Outer half of a toy robot's black left imitation track: the side people see. Datum: x from the robot's middle, y behind its neck, z above the floor.

- Meets the inner half at x = 55. Outline: nose radius 10 about y −28.9, z 12.9; tail radius 15.3 about 38.3, 18.2; roof at z 35.
- Two 2.3 x 8 mm screws enter from outside at (−15, 13) and (22, 28.3), into 4.4 mm bosses ending at x = 55.8.
- Hidden drive wheel: 21 across, x 57 to 63, axle at (7.5, 10.5). The 2 mm axle end, at x = 66, needs support for 43 N.
- Rollers, 11.6 x 3, at x = 55: (−30, 5.8), rising 1.7 with its pin, and (39.7, 6.4). Pins: 2 x 14.
- A white cover presses on with 4.4 mm beaded pegs at (−5, 24) and (31, 29); the beads catch at x = 64.9.
- Clear a 1.5 mm mat edge; stay within x = 85.
- 200,000 a year.

Seen from the side this is a track with a wheel, and inside it is a bearing housing. I mould it in black ABS and draw it sideways. The tread ribs run in that direction, so they need no slides. They are 1 mm high at a pitch of 6.2, and the lowest stand 1.9 mm above the floor while the robot is level. It rests back on its rear rollers by one degree, which brings the last of them down to 1.3 mm. The worst moment at a 1.5 mm mat comes when the tyres are up on it and the rear rollers still on the floor: the front edge of the last tread, 28.6 mm behind the axle, then clears the mat by 1.9 − 28.6 × (1.5 + 0.6) / 32.2 = 0.03 mm, just as the roller meets the edge and lifts it. That is less than the mouldings vary, so on some robots the tread will brush the mat, and as drawn the need isn't safely met. The last tread must be 0.7 mm high instead of 1, on both halves of the pod. It then clears the mat by 0.03 + 0.3 = 0.33 mm, and the rear edge of the one before it by 1.9 − 24.2 × 2.1 / 32.2 = 0.32 mm.

The rim is 1.3 mm thick and the side 1.2. The axle's blind bore is 2.15 mm, in a boss that starts at x = 63.8. With 2.2 mm of axle in it, 43 N gives 43 / (2 × 2.2) = 10 MPa, which ABS bears.

The sole is open for the wheel and both rollers, and the front roller's slots are 1.7 mm longer upward. The peg sockets are 4.3 mm, 0.1 tight, and open behind so that the beads can catch.

The false hub stands out to x = 74.5 in stepped rings, and is cored from behind so that it doesn't sink.

The part in FreeCAD (millimetres):

```python
"""Left pod outer."""

import math
import FreeCAD as App
import Part
from FreeCAD import Vector

X, Y, Z = Vector(1, 0, 0), Vector(0, 1, 0), Vector(0, 0, 1)
WALL = 1.5
DRAFT, FINE_DRAFT = 1, 0.6  # walls; ribs and bores
SHUT_OFF = 3.5  # the lean of a window's edge, where one half of the mould shuts on the other
CORNER_R = WALL / 2  # inside corners between walls
LINE_W, LINE_DEEP = 0.6, 0.3  # panel lines
CLEAR_D = 2.5
BOSS_D = 4.4
WELL_D, WELL_FLOOR, TOWER_D, SPIGOT = 5, 1.5, 7.4, 0.8  # the boss's tip sits SPIGOT deep in the tower
POD_SEAM, POD_OUT, POD_WALL, POD_SOLE, POD_TOP = 55, 68.4, 1.3, 2.9, 35
NOSE_Y, NOSE_R, TAIL_Y, TAIL_R = -28.9, 10, 38.3, 15.3
TREAD_H, TREAD_ROOT, TREAD_TIP, TREAD_PITCH, TREAD_FIRST, TREAD_COUNT = 1, 3.2, 1.8, 6.2, -25, 11
NOSE_TREADS, TAIL_TREADS = range(123, 250, 31), range(-69, 25, 23)  # degrees
HUB_Y, HUB_Z, HUB_STEPS = 39.6, 15, [(11.3, 1.4), (9.4, 2.9), (7, 4.4), (4.2, 5.7)]  # false wheel: radius and height of each ring
IDLER_Y, IDLER_Z, IDLER_R, NOSE_RINGS = 21.7, 9.2, 3.6, (4, 2.4)
POD_SCREWS = [(-15, 13), (22, 28.3)]
COVER_PEGS = [(-5, 24), (31, 29)]
COVER_PEG_D = 4.4
COVER_PINCH = 0.1
SOCKET_X = 64.9
COVER_T = 1.3
HUMP_Y = 26
HUMP_Z = 20.3
HUMP_R = 25
AXLE_Y = 7.5
WHEEL_D = 21
WHEEL_X = 60
WHEEL_W = 6
AXLE_D = 2
AXLE_FROM = 26
AXLE_L = 40
RUN = 0.15
ROLLER_D, ROLLER_W, ROLLER_YS, ROLLER_PIN = 11.6, 3, (-30, 39.7), (2, 14)
ROLLER_FLOAT = 1.7  # the front pins ride up in slots, so that the tyres keep the floor at a mat's edge of 2 mm, either way
ROLLER_LIFT = 0.6  # the rear pair stands above the tyres' lowest line; the robot rests back on it by one degree
ROLLER_SEATS = [(ROLLER_YS[0], ROLLER_D / 2, ROLLER_FLOAT), (ROLLER_YS[1], ROLLER_D / 2 + ROLLER_LIFT, 0)]  # y, z, travel


def tan(degrees):
    return math.tan(math.radians(degrees))


def polar(radius, degrees, centre=(0, 0)):
    return centre[0] + radius * math.cos(math.radians(degrees)), centre[1] + radius * math.sin(math.radians(degrees))


def polyline(*points):
    """The edges from point to point."""
    return Part.makePolygon([Vector(*p) for p in points]).Edges


def arc(radius, angles, centre):
    """An arc through three angles."""
    return Part.Arc(*[Vector(*polar(radius, a, centre)) for a in angles]).toShape()


def across(x, shape):
    """Stands a flat shape up at x, with y to the right and z up."""
    return shape.transformed(App.Placement(Vector(x, 0, 0), App.Rotation(Y, Z, X)).toMatrix())


def post(at, way, d, length, draft=FINE_DRAFT):
    """A boss, pin or bore that is d across at its start and widens by its draft."""
    if draft:
        return Part.makeCone(d / 2, d / 2 + length * tan(draft), length, Vector(at), way)
    return Part.makeCylinder(d / 2, length, Vector(at), way)


def blade(at, way, size, length, draft=FINE_DRAFT):
    """A rib or pocket along an axis; size: its start, along the two other axes in the order x, y, z."""
    u, v = [axis for axis in (X, Y, Z) if not axis.dot(way)]
    rings = [Part.makePolygon([Vector(at) + way * run + u * (a * (size[0] / 2 + run * tan(draft))) + v * (b * (size[1] / 2 + run * tan(draft)))
                               for a, b in ((-1, -1), (1, -1), (1, 1), (-1, 1), (-1, -1))]) for run in (0, length)]
    return Part.makeLoft(rings, True, True)


def tower(at, way, length, spigot=SPIGOT):
    """The wall round a screw's well. The screw runs along way, and enters its boss at the point given."""
    return post(Vector(at) + way * spigot, -way, TOWER_D, length)


def well(at, way, length):
    return post(Vector(at) - way * WELL_FLOOR, -way, WELL_D, length)


def well_cuts(at, way, length):
    return [well(at, way, length), post(Vector(at) - way * 2, way, CLEAR_D, 3, 0), post(at, way, BOSS_D + 0.2, SPIGOT + 0.1, 5)]


NOSE, TAIL, HUMP = (NOSE_Y, POD_SOLE + NOSE_R), (TAIL_Y, POD_SOLE + TAIL_R), (HUMP_Y, HUMP_Z)


def drafted(outline, x, length, draft):
    """An outline in y and z, carried outward from x with draft."""
    end = outline.makeOffset2D(-length * tan(draft), 2).translated(Z * length)
    return across(x, Part.makeLoft([outline, end], True, True))


def from_seam(outline, length, draft=DRAFT):
    """An outline in y and z, carried from the pod's seam to its side with draft."""
    return drafted(outline, POD_SEAM, length, draft)


def track_outline(inset=0):
    under = HUMP_R - COVER_T - 0.4
    outline = Part.Wire([
        *polyline(polar(NOSE_R, 270, NOSE), polar(TAIL_R, 270, TAIL)),
        arc(TAIL_R, (270, 330, 30), TAIL),
        *polyline(polar(TAIL_R, 30, TAIL), polar(under, 14, HUMP)),
        arc(under, (14, 26, 39), HUMP),
        *polyline(polar(under, 39, HUMP), (-4, POD_TOP), (-33, 23.7), polar(NOSE_R, 114, NOSE)),
        arc(NOSE_R, (114, 190, 270), NOSE),
    ])
    return outline.makeOffset2D(-inset, 2) if inset else outline


def treads(length):
    places = [(TREAD_FIRST + k * TREAD_PITCH, POD_SOLE, 270) for k in range(TREAD_COUNT)]
    places += [(*polar(NOSE_R, a, NOSE), a) for a in NOSE_TREADS] + [(*polar(TAIL_R, a, TAIL), a) for a in TAIL_TREADS]
    rib = [(-0.7, -TREAD_ROOT / 2 - 0.5), (TREAD_H, -TREAD_TIP / 2), (TREAD_H, TREAD_TIP / 2), (-0.7, TREAD_ROOT / 2 + 0.5)]
    ribs = []
    for y, z, a in places:
        place = App.Placement(Vector(y, z, 0), App.Rotation(Z, a))
        points = [place.multVec(Vector(*p)) for p in rib]
        ribs.append(from_seam(Part.makePolygon(points + points[:1]), length))
    return ribs


def oblong(x, y, z, way, d, travel, length, draft=FINE_DRAFT):
    """A post along x that is drawn out upward by travel."""
    if not travel:
        return post((x, y, z), X * way, d, length, draft)
    rings = []
    for run in (0, length):
        r = d / 2 + run * tan(draft)
        at, top = x + way * run, z + travel
        rings.append(Part.Wire([
            Part.Arc(Vector(at, y - r, z), Vector(at, y, z - r), Vector(at, y + r, z)).toShape(),
            Part.LineSegment(Vector(at, y + r, z), Vector(at, y + r, top)).toShape(),
            Part.Arc(Vector(at, y + r, top), Vector(at, y, top + r), Vector(at, y - r, top)).toShape(),
            Part.LineSegment(Vector(at, y - r, top), Vector(at, y - r, z)).toShape(),
        ]))
    return Part.makeLoft(rings, True, True)


def roller_slots():
    return [oblong(POD_SEAM + ROLLER_W / 2 + 0.25, y, z, -1, ROLLER_D + 1, travel, 3, 0) for y, z, travel in ROLLER_SEATS]


def wheel_slot():
    return blade((WHEEL_X + WHEEL_W / 2 + 0.8, AXLE_Y, POD_SOLE), -X, (WHEEL_D - 2, 6), 12, SHUT_OFF)


def roller_hubs():
    return [oblong(POD_SEAM + ROLLER_W / 2 + 0.25, y, z, 1, BOSS_D + (-0.2 if travel else 0.2), travel, 15) for y, z, travel in ROLLER_SEATS]


def pin_seats():
    """The rear pin is held, the front one is free in its slot."""
    return [oblong(POD_SEAM + ROLLER_PIN[1] / 2 + 0.2, y, z, -1, ROLLER_PIN[0] + (0.1 if travel else 0.03), travel, ROLLER_PIN[1] / 2) for y, z, travel in ROLLER_SEATS]


def pod_room():
    """The room in a half, with round corners."""
    room = from_seam(track_outline(POD_WALL), POD_OUT - POD_SEAM - WALL)
    return room.makeFillet(CORNER_R, [e for e in room.Edges if e.BoundBox.XMax > POD_SEAM + 1])


def pod_half(posts):
    """The hollow half with its treads, the bosses for the rollers' pins and the given posts."""
    width = POD_OUT - POD_SEAM
    half = from_seam(track_outline(), width).multiFuse(treads(width - 0.4)).removeSplitter()
    half = half.cut(pod_room().cut(roller_hubs() + posts))
    return half.cut(roller_slots() + pin_seats())


def nose_rings(x):
    at, deep = Vector(x, NOSE_Y + 2, NOSE[1] + 5.5), LINE_DEEP + 0.2
    return [Part.makeCylinder(r, deep, at, -X).cut(Part.makeCylinder(r - LINE_W, deep, at, -X)) for r in NOSE_RINGS]


def hub_cone(inset):
    if inset:
        edges = polyline((-2, 0), (HUB_STEPS[-1][1] - inset, 0), (HUB_STEPS[-1][1] - inset, 1.8), (-0.6, HUB_STEPS[0][0] - inset), (-2, HUB_STEPS[0][0] - inset + 0.1), (-2, 0))
    else:
        rings = [point for (r, h), low in zip(HUB_STEPS, [-0.3] + [h for _, h in HUB_STEPS]) for point in ((low + 0.5 * (low > 0), r), (h - 0.1, r - 0.6))]
        tip = HUB_STEPS[-1][1] + 0.8
        # the cap's arc leaves its start along (-0.1, 1)
        start, end = Vector(tip, 0.5), Vector(*rings[-1])
        chord = end - start
        bend = Vector(-0.1, 1).normalize() + Vector(chord).normalize()
        middle = start + bend * (chord.Length / bend.dot(bend))
        edges = polyline((tip, 0.5), (tip, 0), (-0.3, 0), *rings) + [Part.Arc(end, middle, start).toShape()]
    cone = Part.Face(Part.Wire(edges)).revolve(Vector(0, 0, 0), X, 360)
    return cone.translated(Vector(POD_OUT - 0.4, HUB_Y, HUB_Z))


def pod_screws():
    return [(POD_SEAM + SPIGOT, y, z) for y, z in POD_SCREWS]


def peg_holes():
    d = COVER_PEG_D - COVER_PINCH
    return [post((x, y, z), X, d, length, draft) for y, z in COVER_PEGS for x, length, draft in ((SOCKET_X, 5, FINE_DRAFT), (POD_OUT - 0.7, 0.6, 35))]


sockets = [post((SOCKET_X, y, z), X, COVER_PEG_D + 2.2, 3) for y, z in COVER_PEGS]
bearing = post((WHEEL_X + WHEEL_W / 2 + 0.8, AXLE_Y, WHEEL_D / 2), X, BOSS_D + 0.4, 4)
pod = pod_half([bearing, *sockets, *(tower(at, -X, 15) for at in pod_screws())])
pod = pod.cut(across(POD_OUT, Part.Face(track_outline(2))).extrude(-X * LINE_DEEP))  # the side lies below the band's edge
pod = pod.fuse(hub_cone(0))

# idler arm and its guard
idler = (IDLER_Y, IDLER_Z)
arm = Part.Wire([
    arc(IDLER_R, (205, 0, 155), idler),
    *polyline(polar(IDLER_R, 155, idler), (IDLER_Y - 6.7, IDLER_Z), (IDLER_Y - 6.7, IDLER_Z - 1.2), polar(IDLER_R, 205, idler)),
])
pod = pod.fuse(drafted(arm, POD_OUT - 0.5, 1.2, 10))
pod = pod.fuse(post((POD_OUT, IDLER_Y, IDLER_Z), X, 5, 1.6, -25))
centre, guard_r = (IDLER_Y - 1.5, IDLER_Z), IDLER_R + 3.6
guard = Part.Wire([
    arc(guard_r + 0.5, (40, 75, 110), centre),
    arc(0.5, (110, 200, 290), polar(guard_r, 110, centre)),
    arc(guard_r - 0.5, (110, 75, 40), centre),
    arc(0.5, (220, 310, 40), polar(guard_r, 40, centre)),
])
pod = pod.fuse(across(POD_OUT - 0.5, Part.Face(guard)).extrude(X * 0.6)).removeSplitter()

axle = post((POD_SEAM, AXLE_Y, WHEEL_D / 2), X, AXLE_D + RUN, AXLE_FROM + AXLE_L + 0.5 - POD_SEAM, 0)
pod = pod.cut([hub_cone(1.7).cut(roller_hubs()), wheel_slot(), *nose_rings(POD_OUT), axle])
pod = pod.cut(peg_holes())
pod = pod.cut([cut for at in pod_screws() for cut in well_cuts(at, -X, 15)])

result = pod.removeSplitter()
Part.show(result)
```
